A sensor pedestal is bolted to the 4 mm plastic deck of a survey boat, with two M8 bolts on each side. Each pair needs a backing under the deck.

- The bolts stand 95 mm apart, fore and aft.
- They screw into tee nuts pressed in from below: barrel 10 mm across and 13.5 mm long, flange 22 mm.
- Someone who grabs the pedestal pulls up to 600 N on one bolt.
- The deck's underside is flat from 30 mm behind the aft bolt to 28 mm ahead of the fore one. The part is glued to it.
- Damp air, with some condensation.
- 40 a year, two for each boat.

Tee nuts are made for wood, so this is a block of 18 mm marine plywood, routed and sealed. The 13.5 mm barrels stay inside it and do not touch the deck.

At 145 × 70 mm it runs 25 mm past each bolt, which stays on the flat of the deck with a few millimetres to spare. It spreads the pull over some 100 cm² of plastic instead of two washers. Under the tee nut's flange, 600 N on the ring between 22 and 10 mm is 600 / 301 = 2 MPa, which plywood bears.

The corners are rounded by 10 mm. The two 10 mm holes lie on the middle line, so one piece serves both sides of the boat.

CAD program (CadQuery, mm):

```python
"""Deck pad. Backing for two pedestal bolts.

x runs forward from the top of the boat's transom, so the aft bolt is at 55; y counts from the line of the two bolts, and z up from the face that takes the tee nuts.
"""

import cadquery as cq

THICK_PLY = 18
BASE_BOLTS = [(x, side * 191) for x in (55, 150) for side in (-1, 1)]

xs = sorted({x for x, _ in BASE_BOLTS})
pad = (
    cq.Workplane("XY", origin=(sum(xs) / 2, 0, 0))
    .rect(xs[1] - xs[0] + 50, 70)
    .extrude(THICK_PLY)
    .edges("|Z")
    .fillet(10)
    .cut(
        cq.Workplane("XY")
        .pushPoints([(x, 0) for x in xs])
        .circle(10 / 2)
        .extrude(THICK_PLY)
    )
)

result = pad
```
